Design the rubbing seal for a greased ball bearing on a conveyor full of cardboard dust. It is bonded to a steel washer 0.38 mm thick with a 32 mm hole, whose outer face lies 7 mm from the bearing's centre plane. It seals on a ground land of 28 mm that turns at up to 5,000 rpm, about 9 mm from that plane. A fixed steel guard stands outside, with its inner face at 11.3 mm. When the bearing is overfilled, surplus grease must get out past the seal without damage. Temperatures run from -20 to 100 °C. There are two in each bearing, so 100,000 a year.

Nitrile rubber of 70 Shore A suits mineral grease and this temperature range, though 100 °C is about the most it stands for long. At 28 mm and 5,000 rpm the land passes at 7.3 m/s, which is fast for a lip in grease, so it must press lightly. The lip is compression moulded straight onto the primed washer, with the mould parting away from the edge that rubs.

The lip is 0.8 mm thick and leans outward at 45 degrees. Grease pressure from inside lifts it, and it closes again afterwards. Its free bore is 27.4 mm, so the 28 mm land stretches it by 0.3 mm a side. I estimate that it presses with 2.5 N, still to be tested.

As moulded it ends 1.7 mm short of the guard, which leaves it room to lift. At its root a rim covers the washer's outer face up to 34 mm across and wraps the edge of the hole, so the bond has two faces.

CAD program (CadQuery, mm):

```python
"""Seal lip."""

import math

import cadquery as cq

EDGE = 0.3
SHEET = 0.38
WASHER_HOLE = 32
WASHER_Z, BOND_D, BOND_T = 7, 34, 0.8
LIP_D, LIP_Z, LIP_L, LIP_T, LIP_ANGLE = 27.4, 9, 2.6, 0.8, 45  # as moulded, 70 Shore A: it presses on the land with 2.5 N

# A rim that is vulcanised to the washer's face and inner edge
rim_top, rim_foot = WASHER_Z + BOND_T, WASHER_Z - SHEET
rim_inner = WASHER_HOLE / 2 - BOND_T
rim = (
    cq.Workplane("XZ")
    .moveTo(WASHER_HOLE / 2, rim_foot)
    .lineTo(rim_inner + EDGE, rim_foot)
    .tangentArcPoint((-EDGE, EDGE))
    .lineTo(rim_inner, rim_top)
    .lineTo(BOND_D / 2 - EDGE, rim_top)
    .tangentArcPoint((EDGE, -EDGE))
    .lineTo(BOND_D / 2, WASHER_Z)
    .lineTo(WASHER_HOLE / 2, WASHER_Z)
    .close()
    .revolve(360, (0, 0, 0), (0, 1, 0))
)

# A lip that leans outward, clear of the guard, so that surplus grease lifts it
c, s = math.cos(math.radians(LIP_ANGLE)), math.sin(math.radians(LIP_ANGLE))
lip = (
    cq.Workplane("XZ")
    .moveTo(LIP_D / 2, LIP_Z)
    .line(LIP_L * c, -LIP_L * s)
    .line(LIP_T * s, LIP_T * c)
    .line(-LIP_L * c, LIP_L * s)
    .close()
    .revolve(360, (0, 0, 0), (0, 1, 0))
)

result = rim.union(lip)
```
